Opposite blades of a two-bladed model rotor pull outward with 330 N each at 2,710 rpm. One straight member through the hub should join them, so that the pulls cancel.

Measured from the rotor axis, each side carries these on a 3 mm bore: a ball bearing from 8.5 to 12.5 mm, a thrust bearing and shim from 13.7 to 17.5 mm, and a second ball bearing from 17.5 to 21.5 mm. The thrust bearing passes the pull outward through the second bearing's inner ring, which therefore needs a stop at 21.5 mm. At the middle the member lies in rubber rings of 3 mm bore, inside a 3.6 mm hole. Blades, grips and bearings must come off with hand tools. The quantity is 120 a year.

Everything slides on over a 3 mm bore, so the spindle is a plain 3 mm rod without shoulders. At 43 mm long its ends lie flush with the outer bearings.

The stop must be removable and can't be larger than the bore until the bearings are on. I tap each end M2, 6 mm deep, for a screw and washer. The ring of steel round the thread is π/4 × (3² − 2²) = 3.9 mm², so 330 N gives 84 MPa. The screw's stress area, about 2.1 mm², sees 160 MPa.

The material is 42CrMo4, faced and tapped, then hardened to 34 HRC so that the bearing rings don't mark it. Grinding last gives the bearing fit along the whole length. A 0.15 mm chamfer helps the rubber rings over the ends.

The model, in FreeCAD:

```python
"""Spindle."""

import FreeCAD as App
import Part
from FreeCAD import Vector

Z = Vector(0, 0, 1)
SPINDLE_D, SPINDLE_L, SPINDLE_TAP = 3, 43, 6


def bore(diameter, start, direction, depth):
    """A cutter for a plain hole from start along direction."""
    return Part.makeCylinder(diameter / 2, depth, start, direction)


spindle = Part.makeCylinder(SPINDLE_D / 2, SPINDLE_L, Vector(0, 0, -SPINDLE_L / 2))
rims = [e for e in spindle.Edges if abs(e.CenterOfMass.z) > SPINDLE_L / 2 - 0.01]
spindle = spindle.makeChamfer(0.15, rims)
spindle = spindle.cut([bore(2, Vector(0, 0, s * SPINDLE_L / 2), Z * -s, SPINDLE_TAP) for s in (-1, 1)])

result = spindle
Part.show(result)
```
